An air cylinder 3 m tall stands on a small shelf and helps to lift a mast. This rib stiffens the shelf.

1. The shelf is 130 mm wide and 20 mm thick, and is welded to an upright plate. The cylinder's axis is 156 mm from that plate.
2. The cylinder's square foot is 115 mm across and stands on the shelf. It presses down with up to 3.9 kN.
3. The cylinder's top should not lean more than 3 mm under that load.
4. Four screws go in from below, where a key needs free access, and the rod comes out there too.
5. Yearly need: 80.

The shelf is strong enough alone, at about 70 MPa, but it tilts. 3.9 kN at 156 mm turns it by 2.6 mrad, and over a 3 m cylinder that is 8 mm at the top.

Below the shelf, rod and screws need the room, so the rib stands above, in the gap between plate and cylinder. The cylinder's foot begins 98.5 mm from the plate. A rib 90 mm long fills that gap and leaves 8.5 mm. Only the last 66 mm of shelf can then still bend, and the lean drops to about 1.5 mm.

It climbs 200 mm up the plate, which keeps the weld lightly loaded: at its root the stress is about 9 MPa. Plate of 10 mm in S235, laser-cut, is ample. The two tips are blunted to 12 mm so that the weld can run round them.

The part in CadQuery (millimetres):

```python
"""Shelf rib."""

import cadquery as cq

# width, height, thickness
SHELF_RIB = (90, 200, 10)


def web(w, h, nose=12):
    """A gusset with its square corner at the origin and both tips blunted."""
    return (
        cq.Workplane("XY")
        .polyline([(0, 0), (w, 0), (w, nose), (nose, h), (0, h)])
        .close()
    )


w, h, t = SHELF_RIB

result = web(w, h).extrude(t)
```
